A servo's second gear turns at up to about 700 rpm round a fixed post, and its wheel must take 0.34 N m from a 13-tooth steel pinion (module 0.4, 20°, shift +0.4) 14 mm away, with teeth from 1.8 to 4.9 mm above the deck. The wheel is carried by its own steel pinion, whose lower end is a stub from 7.1 to 9.5 mm up: 12 teeth of module 0.5, shift +0.4, turned down to 6.23 mm. In between stands the post, 7.1 mm high and reaching up to 5.3 mm from the axis. Other parts lie below 1.8 mm, and a 9.5 mm pinion turns 14 mm away from 5.0 mm up. Grease is present; 30,000 a year.

The teeth have to run low, between 1.8 and 5.0 mm, while the support sits above 7.1 mm with a post in the way. So the wheel becomes a bell: a toothed rim at the foot, a hub 7.2 mm tall and a crown that grips the stub.

The distance gives 57 teeth, with a shift of -0.4 to match the pinion. The force is 0.34 / 0.0114 = 30 N; on a 2.2 mm face that is near 100 MPa at the root, within reach of brass, which makes the boring and hobbing quick.

The hub is bored to 11.5 mm, about half a millimetre clear of the post, and is 14.5 outside, so its wall is 1.5 mm. In the 2.2 mm crown, a broached hole matches the stub's twelve teeth, which carry the torque positively. The bell is bored in a second set-up, after hub and tips are turned.

The part in CadQuery (millimetres):

```python
"""Second wheel. A bell that covers the post; z = 0 is the underside of its teeth, 2.3 mm above the deck."""

from math import acos, cos, radians, sin, tan
import cadquery as cq

LEAD_IN = 0.3


class Gear:
    def __init__(self, module, teeth, shift, face, backlash=0.04, pressure_angle=20):  # backlash: each gear's share
        self.module, self.teeth, self.shift, self.face = module, teeth, shift, face
        self.backlash, self.pressure_angle = backlash, pressure_angle


SECOND_WHEEL = Gear(0.4, 57, -0.4, 2.2)
SECOND_PINION = Gear(0.5, 12, 0.4, 5.8)


class Stub:
    def __init__(self, d, length, pilot):
        self.d, self.length, self.pilot = d, length, pilot


SECOND_STUB = Stub(6.2, 2.4, 5.5)
BELL_D, BELL_H, BELL_BORE, BELL_DEPTH = 14.5, 7.2, 11.5, 5  # hub of the second wheel


def tip_d(gear):
    return gear.module * (gear.teeth + 2 + 2 * gear.shift)


def root_d(gear):
    return tip_d(gear) - 4.5 * gear.module


def flank(gear, d, tooth, side):
    """The point at diameter d on one involute flank; tooth 0 points along +x."""
    alpha, pitch_d = radians(gear.pressure_angle), gear.module * gear.teeth
    thickness = gear.module * (radians(90) + 2 * gear.shift * tan(alpha)) - gear.backlash
    roll = acos(min(pitch_d * cos(alpha) / d, 1))
    angle = radians(360 * tooth / gear.teeth) + side * (thickness / pitch_d + tan(alpha) - alpha - tan(roll) + roll)
    return d / 2 * cos(angle), d / 2 * sin(angle)


def middle(gear, d, tooth):
    """The point at diameter d on a tooth's centre line; half a tooth further is the middle of the gap."""
    angle = radians(360 * tooth / gear.teeth)
    return d / 2 * cos(angle), d / 2 * sin(angle)


def teeth(gear):
    """The closed outline of a gear."""
    root, tip = root_d(gear), tip_d(gear)
    mid = (root + tip) / 2
    outline = cq.Workplane("XY").moveTo(*flank(gear, root, 0, -1))
    for k in range(gear.teeth):
        outline = (
            outline
            .threePointArc(flank(gear, mid, k, -1), flank(gear, tip, k, -1))
            .threePointArc(middle(gear, tip, k), flank(gear, tip, k, 1))
            .threePointArc(flank(gear, mid, k, 1), flank(gear, root, k, 1))
            .threePointArc(middle(gear, root, k + 0.5), flank(gear, root, k + 1, -1))
        )
    return outline.close()


def serration(pinion, stub):
    """Corners of the broached hole that takes a pinion's stub teeth."""
    steps = (stub.pilot, (stub.pilot + stub.d) / 2, stub.d)
    return [flank(pinion, d, k, side) for k in range(pinion.teeth) for side in (-1, 1) for d in steps[::-side]]


bell = cq.Workplane("XY").circle(BELL_D / 2).extrude(BELL_H).faces(">Z").edges().chamfer(LEAD_IN)

# The bore, with a lead-in at its mouth
bore = (
    cq.Workplane("XZ")
    .polyline([
        (0, 0),
        (BELL_BORE / 2 + LEAD_IN, 0),
        (BELL_BORE / 2, LEAD_IN),
        (BELL_BORE / 2, BELL_DEPTH),
        (0, BELL_DEPTH),
    ])
    .close()
    .revolve(360, (0, 0), (0, 1))
)

serrated_hole = cq.Workplane("XY").polyline(serration(SECOND_PINION, SECOND_STUB)).close().extrude(BELL_H)

result = teeth(SECOND_WHEEL).extrude(SECOND_WHEEL.face).union(bell).cut(bore).cut(serrated_hole)
```
